Heights are from the motor's seat on the arm; the shaft stands upright.
- Job: carries the rotor and propeller of a quadcopter motor.
- Bearings: two, 4 × 9 × 4 mm, at 3 to 7 and 11 to 15 mm. Their inner rings are 5.6 mm across; only these may be touched.
- Rotor bell: bore 5.5 mm, from 16.3 to 19 mm, put on from above.
- Propeller: bore 5.1 mm, on the bell from 19 to 25.5 mm, under an M5 locknut 6.2 to 6.8 mm high.
- Nothing may reach below height 0. The rotor must come out for repair.
- Loads: 14 N upward, 0.33 N·m of bending in fast flips, and propeller strikes. Up to 43,300 rpm.
- 1,600 a year.

The bearings fix a 4 mm journal. In a flip it bends at the upper bearing: 330 / 6.28 = 53 MPa. That is little, but a propeller strike is much worse, so the shaft is stainless 420, hardened and tempered tough. It is turned first, and journal and bell seat are ground together afterwards, which keeps them true to each other.

Above the journal a 5.4 mm shoulder rests on the inner ring alone. Over it a 7 mm collar carries the bell, so the propeller nut clamps hub and bell against steel. The bell's seat is 5.53 mm, a 0.03 mm press, and larger than the M5 thread that the bell must pass.

The thread covers the top 9.5 mm, and the end stands 0.2 to 0.8 mm above the nut. An M2 thread in the lower end takes a screw and washer that hold the rotor against lift. The shaft ends 0.1 mm below the lower bearing's face, so the washer cannot squeeze the bearings.

CAD program (CadQuery, mm):

```python
"""Motor shaft."""

import cadquery as cq

COLUMN_H = 15
LEAD_IN = 0.3
BEARING_D = 4
BEARING_W = 4
BEARING_ZS = (3, COLUMN_H - BEARING_W)
BELL_ROOF = 16.3
BELL_TOP = 19
SHAFT_D, SHAFT_TOP = 5, 32.5  # M5 propeller shaft
BELL_BORE, SHAFT_PRESS, SHAFT_FLOAT = 5.5, 0.03, 0.1
SHAFT_END = BEARING_ZS[0] - SHAFT_FLOAT
COLLAR_D, SHOULDER_D, SHOULDER_H = 7, 5.4, 0.4
SHAFT_EYE_D, SHAFT_EYE_DEPTH = 2, 5
SHAFT_TAPPED = 5.5
SHAFT_DRILLED = 6.5


def shaft_section():
    j, seat, r, e = BEARING_D / 2, (BELL_BORE + SHAFT_PRESS) / 2, SHAFT_D / 2, LEAD_IN
    end, collar = SHAFT_END, COLUMN_H + SHOULDER_H
    return [(0, end), (j - e, end), (j, end + e), (j, COLUMN_H), (SHOULDER_D / 2, COLUMN_H), (SHOULDER_D / 2, collar), (COLLAR_D / 2, collar), (COLLAR_D / 2, BELL_ROOF),
            (seat, BELL_ROOF), (seat, BELL_TOP - e), (r, BELL_TOP), (r, SHAFT_TOP - 0.5), (r - 0.5, SHAFT_TOP), (0, SHAFT_TOP)]


shaft = (
    cq.Workplane("XZ")
    .polyline(shaft_section())
    .close()
    .revolve(360, (0, 0, 0), (0, 1, 0))
)
shaft = shaft.faces(">Z").workplane().hole(SHAFT_EYE_D, SHAFT_EYE_DEPTH)
shaft = shaft.faces("<Z").workplane().hole(2, SHAFT_TAPPED)
shaft = shaft.faces("<Z").workplane().hole(1.6, SHAFT_DRILLED)

result = shaft
```
